A gear with a 4.24 mm bore has to idle on a hexagonal steel shaft, 3 mm across flats and 3.46 mm over its corners, inside a toy gearbox. The part gives it a round seat that turns with the shaft: from a loose bush's end at zero, the gear covers 0.1 to 5.5 mm, and a second gear must be stopped at 5.7 mm. The idling gear turns about 390 rpm faster than the shaft and presses with about 8 N at worst; the part must keep its place without a shoulder on the shaft, in a dry box, and 100,000 are needed a year.

A thin tube turns six corners into a journal. It is 5.7 mm long, so its end is also the second gear's stop.

The outside is 4.1 mm, which leaves the gear 0.14 mm to run in. The bore is 3.38 mm, 0.08 mm under the shaft's corners. Pressed on, the tube grips at six lines and needs no shoulder or glue, but only on a shaft of full size. Common bright bar (h11) may be 0.06 mm thin across its flats: its corners then measure 3.395 mm, and a 3.40 mm bore is loose on them. So the shaft's designer is asked to order the bar to h9 with at least 3.42 mm over its corners, and the tube's bore is held between 3.36 and 3.40 mm; the grip is then 0.02 to 0.10 mm. Its 0.36 mm wall can give a little there, and whatever growth reaches the outside is less than the running clearance.

The load is light: 8 N over 4.1 × 5.4 mm is 0.4 MPa. Brass runs well against a plastic gear, and it stretches over the corners without cracking. Drawn tube, ordered to the bore's limits, already has both diameters, so the lathe only faces and parts it. Tumbling takes off the burrs that would score the gear's bore.

CAD program (CadQuery, mm):

```python
"""Sleeve. The shaft comes with this brass tube pressed over its corners: the shaft's chamfer leads it in, and a fixture's two stops set its place."""

import cadquery as cq

FINAL_Y = (7.1, 11.6)
SLEEVE_D = 4.1
SLEEVE_WALL = 0.36
SLEEVE_Y = (1.4, FINAL_Y[0])
outer = SLEEVE_D
bore = SLEEVE_D - 2 * SLEEVE_WALL  # held between 3.36 and 3.40, for a bar with at least 3.42 over its corners
length = SLEEVE_Y[1] - SLEEVE_Y[0]

result = cq.Workplane("XY").circle(outer / 2).circle(bore / 2).extrude(length)
```
